One piece must turn a piston's 4.5 mm stroke into equal radial motion of three gripper jaws, 120° apart, both ways. Heights are from the gripper's rear face, with the piston fully back; sizes in mm.

- Piston: an 8 mm socket with its floor at 14.4. An M3 bolt comes through from behind and ends at 18.7.
- Housing: an 8 mm reamed hole from 21.9 to 26.2 with an O-ring in it. Above lies a pocket, round and 10.5 across in the middle, with three arms 7.03 wide, reaching radius 12.
- Jaws: each has an oblique T-slot at 35° to the axis, its outer face at radius 9.8 at height 28. The slot is 6.2 wide and 1.6 thick, behind lips 1.5 thick with a 3.4 gap. At assembly you enter from above, through a mouth 1.9 long.
- Cover: underside at 35.5.

The piston pushes with 294 N and pulls with 264 N, 100 cycles a minute, greased. We build 2,000 a year.

The stem has to slide in a seal and the hooks on steel, so I use C45: a turned blank with the arms and hooks milled, then hardened and ground. The stem is ground to 7.93 mm and hard chromed to 7.95 mm, with a tapered end that spares the O-ring and an undercut at the head for the wheel.

Each arm is 5.6 mm wide, with its back at 35°. Behind a 1.5 mm hook the web is 3 mm wide, so two undersides pull on the jaw's lips. The web is 1.8 mm deep, which leaves 0.3 mm where nothing should touch.

The arms end square at radius 9.5 mm. That cuts each hook to a tip of about 0.5 mm, which finds the 1.9 mm mouth easily. The head is 4.2 mm high and stops 0.3 mm under the cover at full stroke. Large 8 mm fillets join the arms.

CAD program (CadQuery, mm):

```python
"""Wedge cam. Three hooked arms on a stem."""

import cadquery as cq
from math import cos, hypot, radians, sin, sqrt, tan

body_l = 37
edge_break = 0.3
jaw_count = 3
play = 0.05  # of the plated stem in its reamed hole, before the housing is anodised
spigot_depth = 1.5
rod_d = 8
ring_t = 1.2
cap_z, cap_t = spigot_depth + ring_t, 4.5
cap_front = cap_z + cap_t
stroke = 4.5
piston_boss_h = 1
piston_t = 8.2
piston_rear = cap_front + piston_boss_h
piston_front = piston_rear + piston_t
piston_end = piston_front + piston_boss_h
bolt_d = 3
socket_depth, stem_thread_depth, stem_drill_depth = 3, 5.2, 6.7
stem_z = piston_end - socket_depth
jaw_z = 28
plate_t = 1.5
plate_z = body_l - plate_t
wedge_angle, wedge_r = 35, 9.8  # the slope, from the axis, and its radius at the jaw's underside
hook_w, hook_t, web_w, lip_t = 5.6, 1.5, 3, 1.5
wedge_play, wedge_gap = 0.05, 0.3  # on each working face, and between faces that don't bear
arm_l, cam_h, cam_fillet = 9.5, 4.2, 8  # the arm's square end tapers its hook to a tip of 0.5, which enters a mouth of 1.9
chrome = 0.01  # the stem is ground this much a side under its plated size
stem_d, stem_lead = rod_d - play - 2 * chrome, (0.4, 1)
undercut_r, undercut_depth = 0.5, 0.2  # run-out for the wheel that grinds the stem
cam_top = plate_z - 0.3 - stroke
cam_z = cam_top - cam_h
pitch = {2.5: 0.45, 3: 0.5, 4: 0.7, 5: 0.8}
sink = {2.5: 2.8, 3: 3.5, 4: 4.5, 5: 6}
tap_drill = {d: round(d - p, 2) for d, p in pitch.items()}
drill_point = 140


def polar(r, angle):
    return r * cos(radians(angle)), r * sin(radians(angle))


def point_l(d):
    """Length of a drill's point."""
    return d / 2 / tan(radians(drill_point / 2))


def slope_plane():
    """The wedge's working face for the jaw on +X: its x runs down the slope, its z into the jaw."""
    c, s = polar(1, wedge_angle)
    return cq.Plane(origin=(wedge_r, 0, jaw_z), xDir=(s, 0, -c), normal=(c, 0, s))


def tapped_hole(d, thread_depth, drill_depth):
    """What a blind tapped hole takes away, from Z = 0 downward."""
    core = tap_drill[d] / 2
    return (
        cq.Workplane("XZ")
        .polyline([(0, 0), (sink[d] / 2, 0), (d / 2, (d - sink[d]) / 2), (d / 2, -thread_depth), (core, -thread_depth),
                   (core, -drill_depth), (0, -drill_depth - point_l(2 * core))])
        .close()
        .revolve(360, (0, 0, 0), (0, 1, 0))
    )


def axis_distance(edge):
    return hypot(edge.Center().x, edge.Center().y)


stem = stem_d / 2
bolt_hole = tapped_hole(bolt_d, stem_thread_depth, stem_drill_depth)
turns = [360 / jaw_count * k for k in range(jaw_count)]

# Three arms with chamfered ends
arm = cq.Workplane("XY", origin=(0, 0, cam_z)).box(arm_l, hook_w, cam_h, centered=(False, True, False))
cam = arm
for turn in turns[1:]:
    cam = cam.union(arm.rotate((0, 0, 0), (0, 0, 1), turn))
cam = cam.edges("|Z").filter(lambda e: axis_distance(e) < hook_w).fillet(cam_fillet)
cam = cam.edges("|Z").filter(lambda e: axis_distance(e) > arm_l).chamfer(edge_break)

# Each arm's back pushes its jaw open; the undersides of its hook draw it shut
slope = cq.Workplane(slope_plane()).workplane(offset=-wedge_play)
back = slope.rect(2 * arm_l, 2 * arm_l).extrude(arm_l)
hook_sides = (
    slope.workplane(offset=-hook_t)
    .rarray(1, arm_l + web_w / 2, 1, 2)
    .rect(2 * arm_l, arm_l - web_w / 2)
    .extrude(-(lip_t + wedge_gap))
)
for turn in turns:
    cam = cam.cut(back.rotate((0, 0, 0), (0, 0, 1), turn))
    cam = cam.cut(hook_sides.rotate((0, 0, 0), (0, 0, 1), turn))

# Stem, with a lead-in for the rod seal and an undercut at the head
undercut_z = cam_z - undercut_r
undercut_half = sqrt(undercut_r**2 - (undercut_r - undercut_depth) ** 2)
shank = (
    cq.Workplane("XZ")
    .moveTo(0, stem_z)
    .lineTo(stem - stem_lead[0], stem_z)
    .lineTo(stem, stem_z + stem_lead[1])
    .lineTo(stem, undercut_z - undercut_half)
    .threePointArc((stem - undercut_depth, undercut_z), (stem, undercut_z + undercut_half))
    .lineTo(stem, cam_z)
    .lineTo(0, cam_z)
    .close()
    .revolve(360, (0, 0, 0), (0, 1, 0))
)
cam = cam.union(shank)
cam = cam.cut(bolt_hole.rotate((0, 0, 0), (1, 0, 0), 180).translate((0, 0, stem_z)))

result = cam
```
